In a robot hand's palm, five screw drives stand side by side, the closest 13.4 mm apart, and each needs a bracket that keeps it in line. Z 0 is the face of a 10 mm gearmotor with an M7 x 0.5 nose 2.5 mm long. Its screw pulls with 140 N on a 4 x 8 x 3.5 thrust bearing that stands on a hub ending at Z 7, with a 0.15 mm shim. The screw's bush and the bush for a 5 mm push rod are both 6 mm outside. The nut is 7.5 mm high, and the tongue on its back, 4.5 mm wide and 5 high, starts 1.25 mm above its foot. The foot travels 13 mm down from Z 30; on the index finger's two drives a swing of 15 degrees sideways also lifts one foot by up to 1.9 mm and lowers the other by 1.7 mm, at any bend. The nut must not turn, nor reach a collar that turns with the screw and ends at Z 15.4. The bracket lies in a groove 10.06 mm wide, its floor 7 mm behind the axis, with M2 screws from behind at Z 5.8 and 45.4. Dry rooms; 1,000 brackets a year.

Motor, bearing and rod must share one axis, so I put three shelves on one spine and bore them in line. Milled from 7075, the bracket is 10 mm wide and 48 long.

The middle shelf starts at Z 10.65, where hub, thrust bearing and shim end, and is 2.35 mm thick. The 140 N act 4.5 mm from the spine and bend the shelf's root with 630 N mm, or 68 MPa on 9.2 mm³. The first shelf takes the motor's threaded nose and the last the rod's bush.

A slot 4.7 mm wide in the 2.5 mm spine guides a tongue on the nut, which stops it turning. The slot's lower end at Z 17.6 also stops the tongue before the nut can run onto the collar. On the index finger that costs some travel: fully bent and fully swung, one foot would have to sink below Z 15.4, but it is stopped at Z 16.35, and a longer slot would only let it onto the collar. The hand's control must therefore keep both feet above Z 16.8, which at full swing leaves 70 degrees of bend instead of 85. The two M2 threads lie in the spine, one between the lower shelves and one above the last. The front edges are chamfered by 2 mm.

The part in CadQuery (millimetres):

```python
"""Drive bracket."""

import cadquery as cq

GROOVE_Y = 7
BIG_THRUST = (4, 8, 3.5)
NOSE_D = 7
BRACKET_W = 10
SPINE_Y = 4.5
HUB = (3, 7)
SHIM = (4.2, 8, 0.15)  # chosen from 0.04 to 0.26, in steps of 0.02, after the stack is measured and before the collar is pressed
MOTOR_SHELF, BEARING_SHELF, GUIDE_SHELF, BRACKET_L, BRACKET_SCREW_Z = (0, 2.5), (HUB[1] + BIG_THRUST[2] + SHIM[2], 13), (39.6, 42.4), 48, (5.8, 45.4)
TONGUE_SLOT, TONGUE_R = (17.6, 39.4), 1.3  # the slot's lower end stops the nut short of the turning collar
TONGUE_W = 4.5
BUSH_D = 6


def drive_bracket(length, shelves, screws):
    """A spine with three shelves that are bored in line; the gearmotor's nose is screwed into the first with thread lock."""
    bracket = cq.Workplane("XY", origin=(0, SPINE_Y, 0)).box(
        BRACKET_W, GROOVE_Y - SPINE_Y, length, centered=(True, False, False)
    )
    for (bottom, top), d in zip(shelves, (NOSE_D, BUSH_D, BUSH_D)):
        shelf = (
            cq.Workplane("XY", origin=(0, -4.6, bottom))
            .box(BRACKET_W, SPINE_Y + 4.6, top - bottom, centered=(True, False, False))
            .edges("|Z and <Y")
            .chamfer(2)
        )
        bore = cq.Workplane("XY", origin=(0, 0, bottom)).circle(d / 2).extrude(top - bottom)
        bracket = bracket.union(shelf.cut(bore))
    holes = (
        cq.Workplane("XZ", origin=(0, GROOVE_Y, 0))
        .pushPoints(screws)
        .circle(2 / 2)
        .extrude(GROOVE_Y - SPINE_Y)
    )
    return bracket.cut(holes)


tongue_slot = (
    cq.Workplane("XY", origin=(0, SPINE_Y, TONGUE_SLOT[0]))
    .box(
        TONGUE_W + 2 * 0.1,
        GROOVE_Y - SPINE_Y,
        TONGUE_SLOT[1] - TONGUE_SLOT[0],
        centered=(True, False, False),
    )
    .edges("|Y")
    .fillet(TONGUE_R)
)

result = drive_bracket(
    BRACKET_L, (MOTOR_SHELF, BEARING_SHELF, GUIDE_SHELF), [(0, z) for z in BRACKET_SCREW_Z]
).cut(tongue_slot)
```
